- Eight of these stand on a floating ring brush and hang it from the lid of a suction shroud.
- Heights from the ring's top face. The ring has an M4 thread there, 13 mm deep.
- The pin slides in a hard-anodised guide: 6.5 mm bore between 41 and 47 mm up, wider elsewhere. With the ring in its normal place the guide spans 10 to 78 mm.
- The ring rises 10 mm, drops 4 and rocks 2°. The pin must catch on the guide's top at the end of the drop, and come free there when the brush is changed.
- A spring of 12.5 mm bore surrounds the lower part.
- The brush drags sideways on the wall; the pins share that load.
- Sprayed with water and grit. 480 a year, fitted by hand.

It is a plain shaft with a thread at one end and a stop at the other, turned from bright 304 bar and passivated. The diameter is 6 mm, which leaves 0.5 mm in the guide's bore for rocking.

At the foot is an M4 thread, 10 mm long with its relief. The 6 mm shank forms a shoulder that is drawn down on the ring, so side drag is taken by the clamped shoulder and doesn't fall on the 3 mm relief alone.

At the head, a 5 mm groove starts 82 mm up. The clip in it stands 4 mm above the guide's top and lands there when the ring has dropped that far. A clip can be pulled off sideways, and the pin then draws out downwards with the brush. The shank ends at 86 mm, which leaves 3.25 mm above the groove.

A round pin gives a spanner no hold, so a 2.1 mm cross hole, 4 mm above the ring, takes a tommy bar.

The part in CadQuery (millimetres):

```python
"""Brush pin."""

import cadquery as cq

LEAD = 0.5  # lead-in chamfer
SHROUD_TOP = 96
GUIDE_H = 26
GUIDE_PIN_D, GUIDE_PIN_OUT = 6, 8
BRUSH_DROP = 4
BRUSH_TOP = 44

PIN_TOP, PIN_CLIP = (SHROUD_TOP + GUIDE_H + rise - BRUSH_TOP for rise in (GUIDE_PIN_OUT, BRUSH_DROP))


def brush_pin_outline():
    """M4 at its foot, a DIN 6799 groove at its head."""
    r = GUIDE_PIN_D / 2
    return [
        (0, -10),
        (1.5, -10),
        (2, -9.5),
        (2, -1.5),
        (1.5, -1.5),
        (1.5, 0),
        (r, 0),
        (r, PIN_CLIP),
        (2.5, PIN_CLIP),
        (2.5, PIN_CLIP + 0.75),
        (r, PIN_CLIP + 0.75),
        (r, PIN_TOP - LEAD),
        (r - LEAD, PIN_TOP),
        (0, PIN_TOP),
    ]


pin = cq.Workplane("XZ").polyline(brush_pin_outline()).close().revolve(360, (0, 0), (0, 1))
cross_hole = cq.Workplane("YZ", origin=(0, 0, 4)).circle(2.1 / 2).extrude(GUIDE_PIN_D, both=True)

result = pin.cut(cross_hole)
```
